Each end of a robot's levelling link turns on greased taper roller bearings, and the outer side of each eye must be closed against dust yet open again for bearing service. The eye has a Ø62 bore and a flat face about 100 mm across; inside, a Ø46 washer stops 9 mm below that face, and a Ø16 screw head on it stands 1 mm proud of the face. The part carries no load beyond knocks, and 800 are needed a year.

A plug with a broad head closes the bore without any threads in the eye. I turn it from 6061 aluminium: it carries nothing, and a soft cap spares the iron bore when it is pressed in and pulled out.

The spigot is 62.1 mm, 0.1 over the bore, and 7 mm long, so it ends 2 mm short of the washer. A Ø52 hollow, 15 mm deep, takes in the screw head with 7 mm to spare above it.

The head is 101 mm across and covers the eye's whole face, which keeps most dirt away from the bore. Only a Ø72 shoulder touches the eye. Outside it a gap of 1.5 mm stays open all round, where a lever can get under the rim. Dust can still settle in this gap, on the shoulder, so the gap is cleaned out before the cap is pulled, or the dust falls into the open bearing. The head is 14 mm high, with 6 mm of metal over the hollow.

The model, in CadQuery:

```python
"""Link cap."""

import cadquery as cq

EYE_BORE = 62
LARGE_EYE_D = 102
PRESS = 0.1
EDGE = 0.5

flange = (
    cq.Workplane("XY", origin=(0, 0, 1.5))
    .circle((LARGE_EYE_D - 1) / 2)
    .extrude(12.5)
    .edges("%CIRCLE")
    .chamfer(EDGE)
)
shoulder = cq.Workplane("XY").circle(72 / 2).extrude(1.5).faces("<Z").edges().chamfer(EDGE)
spigot = cq.Workplane("XY", origin=(0, 0, -7)).circle((EYE_BORE + PRESS) / 2).extrude(7)

result = (
    flange.union(shoulder)
    .union(spigot)
    .cut(cq.Workplane("XY", origin=(0, 0, -7)).circle(52 / 2).extrude(15))
    .faces("<Z")
    .edges()
    .chamfer(EDGE)
)
```
